Please design the wheel that drives one track of a solar panel cleaning robot. We need 600 a year.

Measure from the belt's inner edge. The belt is T10, 100 mm wide, with teeth 2.5 mm high. At mid-width it has a guide ridge 10 mm wide that reaches 6 mm below the wheel's tooth tips. The axle runs 65 mm above the glass, and the belt is 14 mm thick from its pitch line to its running face.

The shaft is 17 mm, with a 22 mm shoulder ending at 25 mm and a circlip at 75 mm. A 5 × 5 × 25 key sits at mid-width, standing 2 mm proud of the shaft. Circlip pliers must get in from the outer end.

Torque is 11 N m rated and 15 N m peak. The wheel lives in rain and wash water. The robot is lifted by hand, so weight counts.

The axle height less the belt leaves a pitch radius of 51 mm. At 10 mm pitch that makes 32 teeth.

Teeth that run the full 100 mm suit an extruded 6063 bar, sawn to length. Six 20 mm windows run through the same section and save 6 × 314 mm² × 100 mm of aluminium, about 0.5 kg. They leave 3 mm of wall to the end pockets and to the guide groove.

The rest is turned. The guide groove is 11 mm wide and 6.5 mm deep, half a millimetre clear of the ridge all round. A 35 mm pocket, 25 mm deep, at each end leaves a 50 mm hub between shoulder and circlip, with room for pliers.

The bore is reamed to 17 mm and the keyway broached through. At 15 N m the key presses with 15,000 / 8.5 = 1,765 N on about 20 × 2 mm, or 44 MPa, which the aluminium carries. Anodising protects it.

The model, in CadQuery:

```python
"""Drive wheel."""

import math
import cadquery as cq

BELT_PITCH = 10
WHEEL_TEETH = 32
BELT_W = 100
PITCH_R = WHEEL_TEETH * BELT_PITCH / 2 / math.pi
WHEEL_R = PITCH_R - 1
GUIDE_H = 6
GUIDE_GROOVE = 11
GUIDE_FLOOR = 2 * (WHEEL_R - GUIDE_H - 0.5)
WHEEL_WINDOW = 20
WHEEL_WINDOW_R = 30.5
WHEEL_WINDOWS = 6
WHEEL_BORE = 17
WHEEL_POCKET = 25
WHEEL_POCKET_D = 35
KEY_W = 5
KEY_TOP = 2.3


def polar(r, degrees):
    return r * math.cos(math.radians(degrees)), r * math.sin(math.radians(degrees))


def wheel_outline():
    """T10 pulley bar: the corners of its grooves."""
    flanks = [(-3.3, 0), (-2.3, 2.8), (2.3, 2.8), (3.3, 0)]
    return [polar(WHEEL_R - depth, (k + 0.5) * 360 / WHEEL_TEETH + math.degrees(u / PITCH_R)) for k in range(WHEEL_TEETH) for u, depth in flanks]


def toothed_blank():
    blank = (
        cq.Workplane("XY")
        .polyline(wheel_outline()).close()
        .polarArray(WHEEL_WINDOW_R, 180 / WHEEL_WINDOWS, 360, WHEEL_WINDOWS)
        .circle(WHEEL_WINDOW / 2)
        .extrude(BELT_W)
    )
    groove = (
        cq.Workplane("XY", origin=(0, 0, (BELT_W - GUIDE_GROOVE) / 2))
        .circle(PITCH_R)
        .circle(GUIDE_FLOOR / 2)
        .extrude(GUIDE_GROOVE)
    )
    return blank.cut(groove)


def seat_outline(seat, depth, bore):
    """(radius, depth) of a seat with its lead-in, and of the bore behind it."""
    return [(seat / 2 + 0.5, 0), (seat / 2, 0.5), (seat / 2, depth), (bore / 2 + 0.5, depth), (bore / 2, depth + 0.5)]


def seats_both_ends(seat, depth, bore, length):
    one = seat_outline(seat, depth, bore)
    return (
        cq.Workplane("XZ")
        .polyline([(0, 0), *one, *[(r, length - z) for r, z in one[::-1]], (0, length)]).close()
        .revolve(360, (0, 0), (0, 1))
    )


def make_drive_wheel():
    keyway = cq.Workplane("XY").box(WHEEL_BORE / 2 + KEY_TOP, KEY_W, BELT_W, centered=(False, True, False))
    return (
        toothed_blank()
        .cut(seats_both_ends(WHEEL_POCKET_D, WHEEL_POCKET, WHEEL_BORE, BELT_W))
        .cut(keyway)
    )


result = make_drive_wheel()
```
